The earthed end of an outdoor neutral resistor needs a terminal where its earth lead can be lifted off for measuring, then refitted with hand tools.

Datum: the axis of the porcelain post that carries it, at the post's top.
- The post is 64 mm across and ends in a steel face of 28 mm with an M10 thread. An M10 x 35 bolt, with a 0.5 mm spring washer, must enter it by 12 to 17 mm.
- The lead, 70 mm² with a 14.3 mm ferrule 25 mm long, rises vertically from a floor gland 68 mm from the datum.
- A 20 mm wide steel strip comes up past the post and lies flat against the terminal's side, held by an M6 screw. It must clear both post and lead.
- Current: 10 A while a fault lasts. The gland takes any pull on the lead.
- Damp, dusty air.
- 300 a year.

Three connections in a row suit a plain block: post, strip and lead. It is sawn from 25.4 x 19.05 mm brass bar, 106 mm long, then drilled and tapped in a jig. C360 cuts and threads easily, and tin keeps the contacts with copper and steel sound in damp air.

The bar's 19.05 mm height lets the M10 x 35 bolt enter the post by 15.5 mm.

The lead's bore is 15 mm, upright and 68 mm from the post's axis, so the lead comes straight up from its gland. An M10 thread in the end face meets this bore, and its set screw grips the ferrule over 14.5 mm of thread. To free the lead, slacken that screw and the gland's clamping nut, then draw the ferrule down out of the bore; tighten both again after refitting. Brass of 5.2 mm remains beside the bore, and 4.5 mm above and below the screw.

The M6 thread crosses the block 45 mm from the post's axis. A 20 mm strip there passes the porcelain with 3 mm to spare and stops 5.5 mm short of the lead's bore.

The model, in OpenSCAD:

```openscad
// Ground terminal.

$fn = 96;

CLEAR_10 = 11;  // hole for an M10 bolt
BLOCK_X = [-16, 90];
BLOCK_W = 25.4;
BLOCK_H = 19.05;
BLOCK_BORE_X = 68;
BLOCK_BORE = 15;
BLOCK_TAP_X = 45;
eps = 0.01;

difference() {
    translate([BLOCK_X[0], -BLOCK_W / 2, 0])
        cube([BLOCK_X[1] - BLOCK_X[0], BLOCK_W, BLOCK_H]);

    // standoff, earth lead
    for (hole = [[0, CLEAR_10], [BLOCK_BORE_X, BLOCK_BORE]])
        translate([hole[0], 0, -eps])
            cylinder(d = hole[1], h = BLOCK_H + 2 * eps);

    // ground bar
    translate([BLOCK_TAP_X, 0, BLOCK_H / 2])
        rotate([90, 0, 0])
            cylinder(d = 6, h = BLOCK_W + 2 * eps, center = true);

    // set screw
    translate([BLOCK_BORE_X, 0, BLOCK_H / 2])
        rotate([90, 0, 90])
            cylinder(d = 10, h = BLOCK_X[1] - BLOCK_BORE_X + eps);
}
```
